The driven wheels of this robot sit on a turret that swivels endlessly under the gearbox. You are designing its upper half. Origin: middle of the axle, z up, axle along x.

The steel axle is 3 mm; the wheels' inner faces stand at x = ±10.3. A lower cover closes the turret at z = 0, holds the other half of the axle's bearings, and is fixed by 2 mm screws at (0, ±12.6). A bevel wheel, 15.8 mm across, turns inside with its flat back at z = 7.2, on a vertical shaft that is 3 mm thick where it comes down through the turret.

Above is the acetal gearbox: a flat face at z = 13.2 and, on the axis, a 7.2 mm bore from 9.5 to 13.8 in a boss 10.4 mm across. A second boss, 4.6 mm across, hangs from the flat face to z = 11.8, its centre 12 mm off the axis; the turret must turn clear of it. The well round it all narrows to 42.4 mm.

The turret carries 2.5 N, or 150 N when someone leans on the robot. It meets dust and hair. 200,000 a year.

The turret has to swivel easily yet carry a leaning hand, so neck and load face are separate. A 7 mm neck in the gearbox's bore only guides. A ring-shaped collar, 18 mm across, meets the flat face and takes the load: 150 N on about 67 mm² is 2.2 MPa. PA6 suits it, as it is tough and slides well on acetal.

The vertical shaft passes through a 3.25 mm hole with clearance, so that side loads on the turret go into the neck.

The body is a shell with 1.6 mm walls, 20 mm wide between the wheels and 36 mm long, open below. Its two side walls have half-round seats of 3.15 mm, so the finished wheel set is simply laid in before the cover goes on. Two posts take the screws.

The roof's inner face is at 7.4 mm, just above the bevel wheel's back, so that wheel keeps the turret from dropping out when the robot is lifted.

CAD program (CadQuery, mm):

```python
"""Turret. The middle of the axle at the origin."""

import math
import cadquery as cq

THIN = 1.6
DRAFT, RIB_DRAFT = 1, 0.5
LEAD_IN = 0.3
SMALL_PILOT = 1.6
SMALL_BOSS = 4.6
JOURNAL_RUN = 3.15
CAP_WALL = 0.8
RUN_Z = CAP_WALL  # the level that the tyres run on; like CASE_Z, NECK_TOP and AXLE_Z, a height in the whole robot
CASE_Z = 25
NECK_TOP = 25.4
TYRE_D = 22
AXLE_Z = RUN_Z + TYRE_D / 2
TURRET_R, TURRET_W, TURRET_H, NECK_D, COLLAR_D = 18, 20, 9, 7, 18
TURRET_SCREWS = [(0, -12.6), (0, 12.6)]


def turned(points):
    """Revolves an outline of (radius, height) about z."""
    return cq.Workplane("XZ").polyline(points).close().revolve(360, (0, 0, 0), (0, 1, 0))


def post(d, z0, z1, draft=RIB_DRAFT):
    """A round boss or core, d across at z0, that narrows toward z1."""
    return turned([(0, z0), (d / 2, z0), (d / 2 - abs(z1 - z0) * math.tan(math.radians(draft)), z1), (0, z1)])


def hole(d, mouth, end, draft=0):
    """A cored hole with a lead-in at its mouth; straight where it grips or bears."""
    lead, taper = math.copysign(LEAD_IN, end - mouth), abs(end - mouth) * math.tan(math.radians(draft))
    return turned([(0, mouth), (d / 2 + LEAD_IN, mouth), (d / 2, mouth + lead), (d / 2 - taper, end), (0, end)])


def pilot(d, mouth, end):
    """A drafted hole for a tapping screw, d across where the thread grips."""
    return hole(d + 0.05, mouth, end, RIB_DRAFT)


def seat(d, x0, x1, z):
    """A round seat along x."""
    return cq.Workplane("YZ", origin=(x0, 0, z)).circle(d / 2).extrude(x1 - x0)


def turret_plan(grow):
    """A disc with two flat sides."""
    r, x = TURRET_R + grow, TURRET_W / 2 + grow
    y = math.sqrt(r**2 - x**2)
    return (
        cq.Workplane("XY")
        .moveTo(-x, -y)
        .threePointArc((0, -r), (x, -y))
        .lineTo(x, y)
        .threePointArc((0, r), (-x, y))
        .close()
    )


def turret_skin():
    return turret_plan(0).extrude(TURRET_H, taper=DRAFT)


roof, collar, neck = TURRET_H - THIN, CASE_Z - AXLE_Z, NECK_TOP - AXLE_Z
turret = turret_skin().cut(turret_plan(-THIN).extrude(roof, taper=DRAFT))
for x, y in TURRET_SCREWS:
    turret = turret.union(post(SMALL_BOSS, roof, 0).translate((x, y, 0)))
    turret = turret.cut(pilot(SMALL_PILOT, 0, roof - 0.3).translate((x, y, 0)))
# The collar carries the front weight; its friction and the scrub of the two tyres hold the heading
turret = turret.union(
    turned([(COLLAR_D / 2 - 1.5, TURRET_H), (COLLAR_D / 2, TURRET_H), (COLLAR_D / 2 - 0.1, collar), (COLLAR_D / 2 - 1.4, collar)])
)
turret = turret.union(
    turned([(0, TURRET_H), (NECK_D / 2 + 0.02, TURRET_H), (NECK_D / 2 - 0.03, neck - LEAD_IN), (NECK_D / 2 - LEAD_IN, neck), (0, neck)])
)
turret = turret.cut(hole(JOURNAL_RUN + 0.1, neck, roof))
turret = turret.cut(seat(JOURNAL_RUN, -TURRET_W, TURRET_W, 0))

result = turret
```
